This housing carries a robot arm's shoulder reducer. Origin on the shoulder axis, y along it, x rearward, z up; mm.

- Foot at z = -66 on a turntable that supports it from x = -10 rearward. M5 screws at (x, y) = (34, -38), (12, -8), (0, -38), (-2, -8).
- Input shaft bearings: 20 x 37 x 9 from y = -46, 20 x 32 x 7 from y = -12. An encoder cap covers the first, on two M3 screws at x = -22.5 and 22.5, z = 0.
- Worm along x at y = -25, z = -24.25; bearings 10 x 26 x 8 from x = -30 and 28. Its motor seats at x = 40, on two M3 screws 38 apart, under a can with a 50 spigot, which an M4 set screw from the -y side pins at x = 45.
- Reducer ring, 85 outside, on a face at y = 4; twelve M4 on a 75 circle. A barrel of 85 bore surrounds it from y = 2.
- Leads enter at x = 50 through an 18 x 9 window at y = -55, z = -57.5.
- A mast foot, 16 high, stands on the turntable against x = 50 and squeezes the window's seal. Its boss, of 13.5 radius about x = 58, y = 0, reaches in to x = 44.5.
- A cover closes the open side at y = -69.5, on a gasket, with M3 screws at (x, z) = (-39, -60), (43, -48), (-28, 28), (28, 28).
- Peak torque 157 N m. Worm runs in fluid grease. IP65. 40 a year.

Worm, wheel and reducer must stay true to each other, so one block holds all their seats. At 40 a year I mill it from 6061; a casting would need a pattern and the same boring afterwards.

Both input bearings sit in one stepped bore, cut from one side. A spigot of 84.99 mm centres the barrel, and the barrel centres the reducer's ring, so the twelve screws only clamp.

The foot reaches forward of its support. At 157 N m it tips about x = -10, and the rearmost M5 screw sees 157,000 × 44/2,584 = 2.7 kN, which it bears.

The open side is hollowed to y = -44, with walls 3 to 4 mm thick except at the rear, for the encoder and the leads. Deeper pockets save weight. They stop 2.8 mm short of the worm's bore, and the way for the motor's plugs 2 mm, so the grease stays in. Round the leads' window a rebate 2 mm deep takes a foam seal.

The pockets and bearing seats are milled first, then the reducer's face, then the worm's bore from the rear. The foot's four M5 threads take a fourth clamping, from below.

CAD program (CadQuery, mm):

```python
"""Shoulder case."""

import math
import cadquery as cq

PITCH = {2.5: 0.45, 3: 0.5, 4: 0.7, 5: 0.8, 6: 1, 8: 1.25}
LEAD_IN = 0.5
COVER_T = 2.5
REGISTER = 0.005  # what the radius lacks of the spigot that centres the barrel: h5 in H6
SEAT_GRIP = 0.02
FOAM_GAP = 2
BEARINGS = {"7000": (10, 26, 8, 15.1), "6904": (20, 37, 9, 24.5), "6004": (20, 42, 12, 27), "6800": (10, 19, 5, 12.9), "6000": (10, 26, 8, 15.1), "6704": (20, 27, 4, 22.3),
            "71803": (17, 26, 5, 19.9), "6804": (20, 32, 7, 23.8), "6808": (40, 52, 7, 43.8)}  # bore, outside, width, inner ring
TURRET_X = -168
TABLE_TOP = 223
CASE_SCREWS = [(-24, -38), (-46, -8), (-58, -38), (-60, -8)]
FOOT_T = 16
FOOT_BOSS_R, LEAD_WINDOW_AT, LEAD_WINDOW, WINDOW_SEAL = 13.5, (-55, 231.5), (18, 9), 3  # the leads' way from the mast foot into the shoulder case, and its gasket's width
SHOULDER_X = -226
SHOULDER_Z = 289
BARREL_R = 45
CASE_NEAR = -72
CASE_FAR = 2
CASE_REAR = 50
SHOULDER_WORM_Y = -25
CASE_POCKET_Y = -44
SPLINE_Y = 4
SPLINE_CIRCLE = 37.5
SHOULDER_WHEEL_TEETH = 26
SHOULDER_MODULE = 1.25
SHOULDER_WORM_D = 16
FAR_BEARING_Y = -12
CASE_COVER_SCREWS = [(-39, -60), (43, -48), (-28, 28), (28, 28)]
TUBE_D = 50
MOTOR_SEAT = 40
MOTOR_EAR = 19
CABLE_WAY = 19.5
SHOULDER_WORM_SPAN = (SHOULDER_WORM_D + SHOULDER_MODULE * SHOULDER_WHEEL_TEETH) / 2
READER_R = 22.5
WORM_BEARINGS_Z = (-30, 28)


def across(y):
    """A workplane across y, facing the near side."""
    return cq.Workplane("XZ", origin=(0, y, 0))


def polar(radius, degrees):
    return radius * math.cos(math.radians(degrees)), radius * math.sin(math.radians(degrees))


def drill(places, d, depth, lead_in=0):
    """Cutters at the places of a workplane whose z points out of the work."""
    holes = places.circle(d / 2).extrude(-depth)
    if lead_in:
        cone = cq.Solid.makeCone(d / 2, d / 2 + lead_in, lead_in, cq.Vector(0, 0, -lead_in), cq.Vector(0, 0, 1))
        holes = holes.union(places.eachpoint(lambda loc: cone.moved(loc), True))
    return holes


def tap(places, m, depth):
    """A blind thread, drilled three pitches deeper."""
    return drill(places, m, depth).union(drill(places, m - PITCH[m], depth + 3 * PITCH[m]))


def seat_d(size, grip=SEAT_GRIP):
    return BEARINGS[size][1] - grip


def lead_window(depth, beyond=0):
    """In a plane across x; its z is counted from the ground, SHOULDER_Z below the shoulder axis."""
    y, z = LEAD_WINDOW_AT
    length, width = (size + 2 * beyond for size in LEAD_WINDOW)
    return (
        cq.Workplane("YZ", origin=(CASE_REAR, 0, 0))
        .pushPoints([(y, z - SHOULDER_Z)])
        .slot2D(length, width)
        .extrude(-depth)
    )


def arc_slot(radius, start, end, width, depth):
    inner, outer, middle = radius - width / 2, radius + width / 2, (start + end) / 2
    return (
        across(CASE_POCKET_Y)
        .moveTo(*polar(outer, start))
        .threePointArc(polar(outer, middle), polar(outer, end))
        .tangentArcPoint(polar(inner, end), relative=False)
        .threePointArc(polar(inner, middle), polar(inner, start))
        .tangentArcPoint(polar(outer, start), relative=False)
        .close()
        .extrude(-depth)
    )


def rounded_pocket(y, centre, length, width, radius, depth):
    return across(y).pushPoints([centre]).rect(length, width).extrude(-depth).edges("|Y").fillet(radius)


CASE_FOOT = TABLE_TOP - SHOULDER_Z
SHOULDER_CAP_SCREWS = [(-READER_R, 0), (READER_R, 0)]
near = CASE_NEAR + COVER_T


def case_room():
    """The pocket, its outer corners rounded as a cutter leaves them."""
    radius, right, depth = BARREL_R - 4, 36, CASE_POCKET_Y - near
    return (
        across(near)
        .moveTo(-radius, 0)
        .lineTo(-radius, CASE_FOOT + 3)
        .lineTo(right, CASE_FOOT + 3)
        .lineTo(right, math.sqrt(radius**2 - right**2))
        .threePointArc((0, radius), (-radius, 0))
        .close()
        .extrude(-depth)
        .cut(across(near).pushPoints(CASE_COVER_SCREWS).circle(4.5).extrude(-depth))
        .faces("<Y")
        .wires()
        .toPending()
        .offset2D(-5.5)
        .offset2D(5.5)
        .extrude(-depth, combine=False)
    )


case = (
    across(near)
    .moveTo(-BARREL_R, 0)
    .lineTo(-BARREL_R, CASE_FOOT)
    .lineTo(CASE_REAR, CASE_FOOT)
    .lineTo(CASE_REAR, 7)
    .lineTo(*polar(BARREL_R, 35))
    .threePointArc((0, BARREL_R), (-BARREL_R, 0))
    .close()
    .extrude(near - CASE_FAR)
)
case = case.union(across(CASE_FAR).circle(42.5 - REGISTER).extrude(CASE_FAR - SPLINE_Y))
case = case.cut(case_room())

pocket_depth = FAR_BEARING_Y - CASE_POCKET_Y
for start, end in ((66, 114), (157, 183)):
    case = case.cut(arc_slot(33.5, start, end, 13, pocket_depth))
case = (
    case.cut(rounded_pocket(CASE_POCKET_Y, (-19.5, -51), 27, 22, 6.5, pocket_depth))
    .cut(across(CASE_POCKET_Y).pushPoints([(8, -45.5)]).slot2D(36, 11).extrude(-pocket_depth))
    .cut(rounded_pocket(CASE_POCKET_Y, (17, -51), 22, 22, 5.5, pocket_depth))
)
# the motor's plugs pass here
case = case.cut(across(CASE_POCKET_Y).pushPoints([(30, -SHOULDER_WORM_SPAN)]).slot2D(22, 11, 90).extrude(-4))

case = case.cut(drill(across(CASE_POCKET_Y), seat_d("6904"), FAR_BEARING_Y - 1 - CASE_POCKET_Y, LEAD_IN))
case = case.cut(drill(across(CASE_POCKET_Y), seat_d("6804"), FAR_BEARING_Y + 7 - CASE_POCKET_Y))
spline_face = cq.Workplane("ZX", origin=(0, SPLINE_Y, 0))
for d, depth in ((66, 1), (28, 10)):
    case = case.cut(drill(spline_face, d, depth))
case = case.cut(tap(spline_face.polarArray(SPLINE_CIRCLE, 15, 360, 12), 4, 11.5))

# The bore for a worm and its two bearings, and the threads of its motor.
motor_mouth = cq.Workplane("YZ", origin=(CASE_REAR, SHOULDER_WORM_Y, -SHOULDER_WORM_SPAN))
motor_seat = cq.Workplane("YZ", origin=(MOTOR_SEAT, SHOULDER_WORM_Y, -SHOULDER_WORM_SPAN))
case = (
    case.cut(drill(motor_mouth, TUBE_D, CASE_REAR - MOTOR_SEAT, LEAD_IN))
    .cut(drill(motor_seat, seat_d("7000"), MOTOR_SEAT - WORM_BEARINGS_Z[0], LEAD_IN))
    .cut(drill(motor_seat, 22, MOTOR_SEAT - WORM_BEARINGS_Z[0] + 1.5))
    .cut(tap(motor_seat.pushPoints([(0, -MOTOR_EAR), (0, MOTOR_EAR)]), 3, 7))
)

# windows for the leads, with their plugs on
case = (
    case.cut(
        cq.Workplane("YZ", origin=(CASE_REAR, 0, 0))
        .pushPoints([(SHOULDER_WORM_Y - CABLE_WAY, -SHOULDER_WORM_SPAN)])
        .slot2D(16, 9, 90)
        .extrude(-21)
    )
    .cut(lead_window(21))
    .cut(lead_window(FOAM_GAP, WINDOW_SEAL))
)

# the mast foot's boss reaches in here, round the turret's bore
case = case.cut(
    rounded_pocket(CASE_FAR, (CASE_REAR, CASE_FOOT), 22, 2 * FOOT_T + 1, 5.2, -(CASE_FAR + FOOT_BOSS_R + 0.5))
)

can_lock = across(near).pushPoints([(45, -SHOULDER_WORM_SPAN)])
foot = cq.Workplane("YX", origin=(0, 0, CASE_FOOT))
case = (
    case.cut(drill(can_lock, 4, SHOULDER_WORM_Y - TUBE_D / 2 - near + 1))
    .cut(tap(across(near).pushPoints(CASE_COVER_SCREWS), 3, 7))
    .cut(tap(across(CASE_POCKET_Y).pushPoints(SHOULDER_CAP_SCREWS), 3, 9.5))
    .cut(tap(foot.pushPoints([(y, x + TURRET_X - SHOULDER_X) for x, y in CASE_SCREWS]), 5, 10))
)

result = case
```
